Inside the first joint of a robot arm a 9 mm bundle of loose wires must pass a motor shaft that spins at about 2,100 rpm, and this part keeps the two apart while it carries the joint's slow output turn back to an encoder. From its free end, a ball bearing of 20 mm bore holds it from 0 to 4 mm, an encoder ring of 20 mm bore is clamped on it by a set screw between 4.5 and 8.5 mm, the hollow shaft round it has a 21.5 mm bore from 9 to 74 mm, and it is bonded into a 20.05 mm bore from 132.8 to 139.3 mm, where a lip stops it. The joint turns through 360°, and 100 are needed a year.

Bearing, encoder ring and bonded seat all want 20 mm, so the outside is one plain cylinder with no steps. I grind it to 19.98 mm: it slides into the bearing, leaves a thin film for the adhesive, and runs true under the encoder ring. Inside the spinning shaft that leaves 0.76 mm all round.

The bore is 17 mm. The 9 mm bundle fills only 28% of that area, so the wires can twist with the joint instead of rubbing hard on the wall. What remains is a wall of about 1.5 mm, enough for the set screw to bear on.

The length is 139.3 mm, from the bearing's outer face to the lip. Aluminium 6061 turns easily. The load is only the encoder ring and the wires' twist, so steel would add weight for nothing.

The part in build123d (millimetres):

```python
"""Cable tube 32."""

from build123d import *

SLIDE = 0.02
RELIEF = 0.3  # keeps a second face clear of the one that is to bear
SCREWS_ROUND = 12
TUBE_HUB = 8
CODE_HUB = 3
READER_HIGH = 9
WAVE_SPRING = 1.5
CARRIER_PILOT = 2
CARRIER_PLATE = 2.5
BOARD_GAP = 3
CARRIER_BOSS = 6


class Drive:
    """A joint's drive along Z: z = 0 is the motor housing's flange, the output looks up, and motor, brake, encoder and board hang below."""
    grade = ""

    def __init__(self, **sizes):
        vars(self).update(sizes)
        self.lay_out_gear()
        self.wall_z = self.stack_z - self.stack - self.coil - 2  # the motor housing's end wall
        self.back_z = self.wall_z - WAVE_SPRING - self.bearing[2]
        self.brake_z = self.back_z - self.brake_long
        self.foot_z, self.floor_z = self.back_z + CARRIER_PILOT, self.brake_z - READER_HIGH - 0.5  # the board carrier's feet and floor
        self.board_z = self.floor_z - CARRIER_PLATE - BOARD_GAP
        self.grip_z = self.board_z - CARRIER_BOSS
        self.tube_z = self.floor_z - CODE_HUB - self.tube_bearing[2]  # the cable tube's free end, and its bearing
        self.rim_z = self.out_z + self.sensor_thick  # the face that the next link is screwed to
        self.flange_z = self.rim_z + self.link_flange
        self.spigot_z = self.mouth_z - 5
        self.tail = self.bearing[0] - 0.5
        self.flats = self.tail - 1
        self.rated = min(round(self.torque * self.ratio * self.efficiency), self.average)  # the lesser of motor and gear


class UnitDrive(Drive):
    """Its gear is a closed hollow-shaft unit, with the output bearing in it."""
    cup, seat_count = False, SCREWS_ROUND

    def lay_out_gear(self):
        self.tag, self.seat_z, self.ring_r, self.pilot = str(self.size), -self.can_flange, self.od / 2 + 12, self.shaft + 8
        self.input_z = self.out_z + 1 - self.length
        self.stack_z = self.input_z - 4  # upper end of the laminations
        self.hub_z = self.out_z - 3 + RELIEF + TUBE_HUB


MOTOR_100 = dict(stator=100, coil=6, gap_d=75, rotor=62, can_wall=3)
BOARD_86 = dict(brake=66, brake_pcd=58, brake_screw=3, board=86, board_hole=31, board_pcd=75, lead_r=37.5, lead_hole=6.5, plug_r=28, plug_high=17.6,
                tube=(20, 1.5), tube_bearing=(20, 27, 4, 22.4), bundle=9, power_d=3.2)
TAIL_30 = dict(bearing=(30, 42, 7), inner_ring=34, **BOARD_86)
LARGE = UnitDrive(size=32, ratio=160, average=216, peak=372, efficiency=0.65, od=147, flange=11, pcd=132, screw=5, body=115, deep=32.5, out_z=25, length=65.5, bore=36, shaft=44, out_d=97, out_pcd=72, out_screw=5,
                  in_d=54, in_pcd=45, in_screw=4, stack=15, torque=2.4, can=122, can_flange=6, seat=16, hub=19, brake_long=19, brake_torque=3.5, **MOTOR_100, **TAIL_30,
                  sensor=130, sensor_thick=13, spokes=(43, 51), sensor_pcd=116, link_screw=6, link_flange=9, link_bore=96, mouth_z=22,
                  screws=dict(seat=25, keep=16, output=16, hub=12, rotor=25, brake=25, carrier=25, link=20), grams=dict(case=3060, output=900, input=400, stator=505, rotor=177, brake=330, disc=45))


def turned(profile, plane=Plane.XY, mode=Mode.ADD):
    """Revolves the outline (r, z) about the plane's normal."""
    revolve(Plane(plane.origin, plane.x_dir, -plane.y_dir) * Face(Wire.make_polygon(profile)), Axis(plane.origin, plane.z_dir), mode=mode)


def make_ring(outer, inner, z0, z1):
    with BuildPart() as ring:
        turned([(inner / 2, z0), (outer / 2, z0), (outer / 2, z1), (inner / 2, z1)])
    return ring.part


def cable_tube_ends(drive):
    return drive.tube_z, drive.hub_z - 1.5


drive = LARGE

result = make_ring(drive.tube[0] - SLIDE, drive.tube[0] - 2 * drive.tube[1], *cable_tube_ends(drive))
```
